- Lets a float on an arm swing sideways round the leaning tube of a pool cleaner, and carries the arm's pivot.
- Datum: the top face of a flange on the tube, and the tube's axis.
- The neck above the flange is 48 mm across. Another part turns on it from 9 mm up. On the side away from the pivot a fixed cover stands 27 mm from the axis and rises 7 mm from the flange.
- Two lugs rise 3 mm from the flange. They are 4 mm wide, centred 15.5 mm from the axis toward the pivot's side, and reach 26.5 mm to the left and right. Their top edges are rounded by 0.8 mm. They must end the swing at 15° each way.
- The pivot line lies 55 mm from the axis, 3.5 mm up. The arm's two eyes are 47 mm apart inside.
- Two snap pins enter through the eyes: 5 mm shanks, with barbs that open 15 mm in and must be reachable to release.
- Worst load: 10 N sideways on the float, 152 mm beyond the pivot.
- Under water, in chlorine. 30,000 a year.

It turns on plastic, takes snap pins and lives in chlorine, so PP suits it. The mould parts through the pivot bar, and two side cores form the pin seats.

A collar 8.4 mm high runs on the neck with 0.25 mm a side. From it a web 4.1 mm thick reaches out to a bar 46.4 mm long, which leaves the eyes 0.3 mm on each side. The bar is 8.5 mm thick to wall the 5 mm seats. Behind each seat a pocket lets the barbs open, and lets them be pinched shut to take the arm off.

The stop needs no extra piece. Under the web a pad stands between the lugs, and its flanks are cut at 15°. With the arm straight out, the worst load gives 10 × 207 mm = 2.1 N·m. At 19 mm from the axis that is about 110 N on a lug, or some 13 MPa on the 4.4 × 1.9 mm that touch, about half of PP's yield stress. The reliefs end in a ramp, so they leave no notch in the collar.

CAD program (FreeCAD, mm):

```python
"""Pivot carrier. Origin on the tube's axis, level with the pivot line, 3.5 mm above the flange's top face; the pivot lies toward -y.

NECK_FROM, LUG_TO, HUB_FROM and PIVOT_AT are heights along the tube, on which the flange's top face is at 101.
"""

import math
import FreeCAD as App
import Part
from FreeCAD import Vector

DRAFT = 0.6
PLAY = 0.3  # end play of what turns
FIT = 0.1  # a side, where one moulding is pushed into another
FLANGE_R = 27.5
NECK_FROM = 101
NECK_R = 24
LUG_Y = -15.5
LUG_W = 4
LUG_TO = 104
HUB_R = 26.7
HUB_FROM = 110
HUB_PLAY = 0.25
PIVOT_AT, PIVOT_H = 104.5, 55
BAR_D = 8.5  # stout enough to wall the pins' seats
WEB_T, WEB_WRAP = 4.1, 12
ROLL_LIMIT = 15
RELIEF_Y, RELIEF_PLAY, RELIEF_RAMP = -6, 0.5, 12
PIN_D = 5
PIN_SEAT_L = 15
PIN_BARB = 0.45
PIN_BARB_L = 4
RAIL_X = 27.5
RIB_W = 8
SLOPE = math.tan(math.radians(DRAFT))
CARRIER_FROM, CARRIER_TO = NECK_FROM + PLAY, HUB_FROM - PLAY
EYE_X = RAIL_X - RIB_W / 2
BAR_X = EYE_X - PLAY

ORIGIN = Vector(0, 0, 0)
X, Y, Z = Vector(1, 0, 0), Vector(0, 1, 0), Vector(0, 0, 1)
XZ = App.Placement(ORIGIN, App.Rotation(X, 90))
YZ = App.Placement(ORIGIN, App.Rotation(Vector(1, 1, 1), 120))


def level(z):
    return App.Placement(Vector(0, 0, z), App.Rotation())


def outline(plane, *corners):
    """A closed face through corners (u, v), or (u, v, radius) where one is rounded."""
    points = [Vector(corner[0], corner[1], 0) for corner in corners]
    count = len(points)
    bends = []
    for i, corner in enumerate(corners):
        at = points[i]
        bend = [at]
        if len(corner) == 3:
            radius = corner[2]
            back = (points[i - 1] - at).normalize()
            on = (points[(i + 1) % count] - at).normalize()
            half = back.getAngle(on) / 2
            length = radius / math.tan(half)
            middle = (back + on).normalize() * (radius / math.sin(half) - radius)
            bend = [at + back * length, at + middle, at + on * length]
        bends.append([plane.multVec(point) for point in bend])
    edges = []
    for i, bend in enumerate(bends):
        if len(bend) == 3:
            edges.append(Part.Arc(*bend).toShape())
        edges.append(Part.LineSegment(bend[-1], bends[(i + 1) % count][0]).toShape())
    return Part.Face(Part.Wire(edges))


def inset(corners, by):
    """The corners of a counterclockwise outline, moved in by a distance."""
    points = [Vector(corner[0], corner[1], 0) for corner in corners]
    moved = []
    for i, corner in enumerate(corners):
        before = Z.cross(points[i] - points[i - 1]).normalize()
        after = Z.cross(points[(i + 1) % len(points)] - points[i]).normalize()
        point = points[i] + (before + after) * (by / (1 + before.dot(after)))
        moved.append((point.x, point.y) + tuple(radius - by for radius in corner[2:]))
    return moved


def turned(*corners):
    """Half a section (radius, height), revolved about z."""
    return outline(XZ, *corners).revolve(ORIGIN, Z, 360)


def extrude_both(face, direction, amount):
    return face.translated(direction * -amount).extrude(direction * (2 * amount))


def barb_pockets():
    # Where the pins' barbs open, and can be pinched shut to take the arm off
    r, rim, lean = PIN_D / 2 + PIN_BARB + FIT, PIN_D / 2 - FIT, BAR_D * math.tan(math.radians(1))
    outer = BAR_X - PIN_SEAT_L
    inner = outer - PIN_BARB_L - 2
    section = outline(YZ, (-PIVOT_H - r, -r, r - FIT), (-PIVOT_H + r, -r, r - FIT), (-PIVOT_H + r + 2 * FIT, BAR_D), (-PIVOT_H - BAR_D, BAR_D), (-PIVOT_H - BAR_D, rim), (-PIVOT_H - r - FIT, rim))
    sides = outline(XZ, (inner + lean, -BAR_D), (outer - lean, -BAR_D), (outer + lean, BAR_D), (inner - lean, BAR_D))
    pocket = section.extrude(X * BAR_X).common(extrude_both(sides, Y, 2 * PIVOT_H))
    return [pocket, pocket.mirror(ORIGIN, X)]


pockets = barb_pockets()
low, top, collar_r = CARRIER_FROM - PIVOT_AT, CARRIER_TO - PIVOT_AT, HUB_R - FIT
relief, bore_r = LUG_TO + RELIEF_PLAY - PIVOT_AT, NECK_R + HUB_PLAY
seat_r, seat_from = (PIN_D + FIT) / 2, BAR_X - PIN_SEAT_L
pin_seat = turned((0, seat_from - 1), (seat_r, seat_from - 1), (seat_r + PIN_SEAT_L * SLOPE, BAR_X - 0.3), (seat_r + 0.4, BAR_X), (0, BAR_X))

collar = turned((0, low), (collar_r - FIT, low), (collar_r, 0), (collar_r - FIT, top, 0.3), (0, top))
web_corners = [(-NECK_R, WEB_WRAP), (-FLANGE_R, 0, 15), (1.5 - BAR_X, -PIVOT_H), (BAR_X - 1.5, -PIVOT_H), (FLANGE_R, 0, 15), (NECK_R, WEB_WRAP)]
web_foot = outline(level(relief), *web_corners)
web_top = outline(level(relief + WEB_T), *inset(web_corners, WEB_T * math.tan(math.radians(1))))
web = Part.makeLoft([web_foot.OuterWire, web_top.OuterWire], True, True)
pad = Part.makeCylinder(FLANGE_R, relief - low, Vector(0, 0, low))
pad = pad.common(Part.makeBox(2 * FLANGE_R, 2 * FLANGE_R, relief - low, Vector(-FLANGE_R, LUG_Y - 2 * FLANGE_R, low)))
bar = Part.makeCylinder(BAR_D / 2, 2 * BAR_X, Vector(-BAR_X, -PIVOT_H, 0), X)
carrier = collar.fuse(web).fuse(pad).fuse(bar).removeSplitter()

for side in (-1, 1):
    place = App.Placement(Vector(0, -PIVOT_H, 0), App.Rotation(Y, side * 90))
    carrier = carrier.cut(pin_seat.transformed(place.toMatrix()))
for pocket in pockets:
    carrier = carrier.cut(pocket)
carrier = carrier.cut(turned((0, low), (bore_r + 0.4, low), (bore_r, low + 0.6), (bore_r - FIT, top), (0, top)))

# Reliefs over the body's lugs; the pad left between them is the stop
roll = App.Rotation(Z, -ROLL_LIMIT)
face = [roll.multVec(Vector(x, LUG_Y - LUG_W / 2, 0)) for x in (HUB_R / 2, 2 * HUB_R)]
for side in (-1, 1):
    cut = outline(level(low), *[(side * point.x, point.y) for point in face], (side * 2 * HUB_R, RELIEF_Y), (side * HUB_R / 2, RELIEF_Y))
    carrier = carrier.cut(cut.extrude(Z * (relief - low)))
# They run out in a ramp, and leave no notch in the collar
ramp = outline(YZ, (RELIEF_Y, relief), (RELIEF_Y + RELIEF_RAMP, low), (RELIEF_Y, low))
carrier = carrier.cut(extrude_both(ramp, X, 2 * HUB_R))

result = carrier.removeSplitter()
Part.show(result)
```
